- Holds 10 L of water-diluted pesticide under a drone's body. Datum: the drone's centre, z from the ground, y aft.
- Four 20 mm legs at y = ±63 lean inward 21 degrees from x = ±262, z = 18. Their clamps end 16 mm inside the leg's axis. M4 bolts pass at z = 263, 14.5 mm either side of each leg.
- Above: a battery tray with 40 N of packs, 160 × 228 mm, centred at y = −30, underside at z = 291, M4 at x = ±55, y = −135 and 75. The packs slide out forwards.
- Below: a pump, top face at z = 147, M4 at x = ±36, y = −70 and −14; an outlet for a 28 mm hole.
- Lower front: a lamp with two M4 screws 78 mm apart.
- Upper front: two spare M4 points at x = ±19, z = 258.
- Filler neck: 61.6 mm spigot, 76 mm flange, 48 mm long. It must clear the body, which ends at y = 168, z = 394.
- It drains while standing. 200 a year.

A closed hollow body in small numbers suits rotational moulding: one simple mould and no core. HDPE resists the mix and can be welded. The wall is 3 mm, and the edges are rounded for an even skin.

The shape comes from the neighbours. Above the waist at z = 235 the sides lean 21 degrees, parallel to the legs, so the bolts meet them squarely. Below it the walls slope in and lead the liquid to a floor about 120 mm wide, which holds the outlet. The floor itself is level, so a film of the mix stays on it, about 0.025 L for each millimetre of depth, and must be rinsed out.

A channel 24 mm deep and 176 mm wide lowers the packs between two shoulders that still hold liquid. It is open at the front. At the tail a facet slopes 30 degrees, so the filler neck leans aft, clear of the body.

A 3 mm wall can't hold an M4 thread. All fixings therefore have 9 mm holes for welded-in bosses. The 98 N of liquid, 40 N of packs and some 19 N of tank, pump and fittings hang on eight of them, about 20 N each.

The model, in build123d:

```python
"""Tank."""

import functools
import math
from build123d import *

SKID_X = 262
SKID_Z = 18
LEG_Y = 63
LEG_LEAN = 21
SADDLE_S = 262
SADDLE_Z = 16
SADDLE_BOLTS = [(-14.5, 0), (14.5, 0)]
LEG_SLOPE = math.tan(math.radians(LEG_LEAN))
TANK_ZS, TANK_EDGE = (150, 235, 312), 12
TANK_WALL, INSERT_FLANGE = 3, 3
TANK_SIDE = [SKID_X - (z - SKID_Z) * LEG_SLOPE - (SADDLE_Z + INSERT_FLANGE) / math.cos(math.radians(LEG_LEAN)) for z in TANK_ZS[1:]]
TANK_FACES = ((-90, (108, 168, 166)), (-53, (112, 176, 174)), (0, (64, *TANK_SIDE)), (42, (96, 184, 178)), (90, (96, 234, 229)))
TANK_CORNERS = (16, 26, 24)
CHANNEL_Z, CHANNEL_X, CHANNEL_END, CHANNEL_DRAFT, CHANNEL_R, CHANNEL_EDGE = 288, 88, 96, 15, 6, 6
FILLER_LEAN, FILLER_FACET_Y, FILLER_DOWN, FILLER_HOLE = 30, 134, 47, 62  # the neck leans aft, clear of the body, on a sloping facet
OUTLET_AT = (6, 38)
OUTLET_HOLE = 28
INSERT_HOLE = 9
NOSE_INSERT_X, NOSE_INSERT_Z = 19, 258
TRAY_Y = -30
TRAY_SCREWS = [(x, y) for x in (-55, 55) for y in (-105, 105)]
PUMP_FEET = [(x, y) for y in (-70, -14) for x in (-36, 36)]
LAMP_DOWN = 54
LAMP_SCREW_X = 39
LAMP_SCREWS = [(-LAMP_SCREW_X, 0), (LAMP_SCREW_X, 0)]


def polar(r, angle):
    return r * math.cos(math.radians(angle)), r * math.sin(math.radians(angle))


def rounded_outline(points, radius, z=0):
    face = Face(Wire.make_polygon([(x, y, z) for x, y in points]))
    return face.fillet_2d(radius, face.vertices())


LEG_SIDES = ((1, 1), (-1, 1), (-1, -1), (1, -1))
FLIP = Rot(180, 0, 0)
LEGS = [Pos(sx * SKID_X, sy * LEG_Y, SKID_Z) * Rot(0, 0, 90 - 90 * sx) * Rot(0, -LEG_LEAN, 0) for sx, sy in LEG_SIDES]
OUTWARD = Location(Plane((0, 0, 0), (0, 1, 0), (1, 0, 0)))
NOSE = TANK_FACES[0][1]
NOSE_SLOPE = math.degrees(math.atan2(NOSE[1] - NOSE[0], TANK_ZS[1] - TANK_ZS[0]))
NOSE_LEAN = math.degrees(math.atan2(NOSE[1] - NOSE[2], TANK_ZS[2] - TANK_ZS[1]))
LAMP_SEAT = Pos(0, -NOSE[1], TANK_ZS[1]) * Rot(90 + NOSE_SLOPE, 0, 0) * Pos(0, -LAMP_DOWN, 0)
TANK_BOLTS = [leg * Pos(0, 0, SADDLE_S) * OUTWARD * Pos(x, y, 0) for leg in LEGS for x, y in SADDLE_BOLTS]
INSERTS = [
    *[bolt * Pos(0, 0, -SADDLE_Z - INSERT_FLANGE) for bolt in TANK_BOLTS],
    *[Pos(x, TRAY_Y + y, CHANNEL_Z) for x, y in TRAY_SCREWS],
    *[Pos(x, y, TANK_ZS[0]) * FLIP for x, y in PUMP_FEET],
    *[LAMP_SEAT * Pos(x, y, 0) for x, y in LAMP_SCREWS],
    *[Pos(0, -NOSE[1], TANK_ZS[1]) * Rot(90 - NOSE_LEAN, 0, 0) * Pos(s * NOSE_INSERT_X, NOSE_INSERT_Z - TANK_ZS[1], 0) for s in (-1, 1)],
]
FILLER = Pos(0, FILLER_FACET_Y, TANK_ZS[2]) * Rot(-FILLER_LEAN, 0, 0) * Pos(0, FILLER_DOWN, 0)
OUTLET = Pos(*OUTLET_AT, TANK_ZS[0])


def tank_outline(level, wall):
    """The plan of the tank at its bottom (0), waist (1) or top (2), one wall inside the skin."""
    z = TANK_ZS[level] + wall * (1, 0.35, -1)[level]
    lines = []
    for angle, far in TANK_FACES:
        spans = [k for k in (0, 1) if level in (k, k + 1)]
        slopes = [(far[k + 1] - far[k]) / (TANK_ZS[k + 1] - TANK_ZS[k]) for k in spans]
        lines.append((*polar(1, angle), sum(far[level] + m * (z - TANK_ZS[level]) - wall * math.hypot(1, m) for m in slopes) / len(slopes)))
    half = [((d * v - e * b) / (a * v - u * b), (a * e - u * d) / (a * v - u * b)) for (a, b, d), (u, v, e) in zip(lines, lines[1:])]
    return rounded_outline(half + [(-x, y) for x, y in half[::-1]], TANK_CORNERS[level] - wall, z)


@functools.cache
def tank_form(wall):
    """The tank's skin, or with a wall the room inside it."""
    slope, floor, top = math.tan(math.radians(CHANNEL_DRAFT)), CHANNEL_Z - wall, TANK_ZS[2] + 10
    with BuildPart() as channel:
        grown = [(z, wall * math.hypot(1, slope) + (z - CHANNEL_Z) * slope) for z in (floor, top)]
        loft([rounded_outline([(-CHANNEL_X - g, -250), (CHANNEL_X + g, -250), (CHANNEL_X + g, CHANNEL_END + g), (-CHANNEL_X - g, CHANNEL_END + g)], 16 + g, z) for z, g in grown], ruled=True)
        fillet(channel.faces().sort_by(Axis.Z)[0].edges(), CHANNEL_R + wall)
    with BuildPart() as form:
        loft([tank_outline(level, wall) for level in range(3)], ruled=True)
        facet = Plane(FILLER).offset(-wall)
        split(bisect_by=facet, keep=Keep.BOTTOM)
        fillet(form.edges().filter_by(lambda e: e.bounding_box().size.Z < 0.01 or abs(facet.to_local_coords(e @ 0.5).Z) < 0.001), TANK_EDGE - wall)
        skin = form.part
        add(channel.part, mode=Mode.SUBTRACT)
        fillet(form.edges().filter_by(lambda e: all(body.shell().distance_to(e @ 0.5) < 0.001 for body in (skin, channel.part))), CHANNEL_EDGE - wall)
    return form.part


with BuildPart() as tank:
    add(tank_form(0))
    add(tank_form(TANK_WALL), mode=Mode.SUBTRACT)
    for places, d in ((INSERTS, INSERT_HOLE), ([FILLER], FILLER_HOLE), ([OUTLET], OUTLET_HOLE)):
        with Locations(*places):
            Cylinder(d / 2, 4 * TANK_WALL, mode=Mode.SUBTRACT)

result = tank.part
```
